We need a lid for the cable well in the floor of a bench turntable's cast frame. A fitter opens it to reach a connector and a small circuit board, so it has to come off with one hand tool and go back without fuss.

Measure from the well's centre at floor level. The well is 84 mm across. Around it is a round seat 100 mm across and 2.5 mm below the floor, with four M3 threads on a 92 mm circle at 0, 90, 180 and 270 degrees. Moving parts pass about 65 mm above the floor, so the lid may stand slightly proud, but nothing on it should catch a sleeve or a cloth.

It bears nothing more than a hand or a dropped spanner. Indoor laboratory use; 60 a year.

A flat disc does the whole job, so it is laser cut from 3 mm 5052-H32 sheet, which needs no tooling at 60 a year. It stands 0.5 mm above the floor, where a square edge, as the laser leaves it, could catch a cloth. So its top corner is broken by 0.2 mm all round after cutting, and no more, because of the thin rim at the countersinks.

The disc is 99.4 mm across, which leaves 0.3 mm all round in the 100 mm seat. It drops in without being forced and the screws still find their threads.

Four countersunk M3 screws keep the top smooth. Each countersink is 6.7 mm across and 1.7 deep, leaving 1.3 mm of metal beneath. On the 92 mm circle it comes within about 0.3 mm of the disc's edge, and the broken corner leaves 0.14 mm of that flat. That thin rim carries no load, but the countersinks must not be cut deeper than drawn.

CAD program (FreeCAD, mm):

```python
"""Floor cap. Its origin is the middle of its underside, which lies on the seat, 2.5 below the floor; z points up."""

import math
import FreeCAD as App
import Part
from FreeCAD import Vector

CLEARANCE = {2: 2.4, 2.5: 2.9, 3: 3.4, 4: 4.5, 5: 5.5, 6: 6.6, 10: 11}
SUNK_HEAD = 2.24


def polar(r, angle):
    return (r * math.cos(math.radians(angle)), r * math.sin(math.radians(angle)))


def circle_of(d, count, start=0):
    return [polar(d / 2, start + 360 * k / count) for k in range(count)]


def above(z, points):
    return [Vector(x, y, z) for x, y in points]


CAP_T = 3
FLOOR_CAP_D = 100


def countersunk(size, place, depth):
    """Solid of a countersunk through hole; place is its mouth."""
    bore = CLEARANCE[size]
    head = SUNK_HEAD * size
    sink = (head - bore) / 2
    cone = Part.makeCone(bore / 2, head / 2, sink, place - Vector(0, 0, sink))
    shank = Part.makeCylinder(bore / 2, depth - sink, place - Vector(0, 0, depth))
    return shank.fuse(cone)


def cap_screws(d, pitch_d, start):
    return d, [countersunk(3, place, CAP_T) for place in above(CAP_T, circle_of(pitch_d, 4, start))]


FLOOR_CAP = cap_screws(FLOOR_CAP_D, 92, 0)
CAP_PLAY = 0.6
CAP_EDGE = 0.2  # breaks the top corner, which stands above the floor; the rim at the countersinks allows no more


def cap(d, screws):
    disc = Part.makeCylinder((d - CAP_PLAY) / 2, CAP_T)
    top = [e for e in disc.Edges if e.BoundBox.ZMin > CAP_T - 0.01]
    disc = disc.makeChamfer(CAP_EDGE, top)
    for screw in screws:
        disc = disc.cut(screw)
    return disc.removeSplitter()


result = cap(*FLOOR_CAP)
Part.show(result)
```
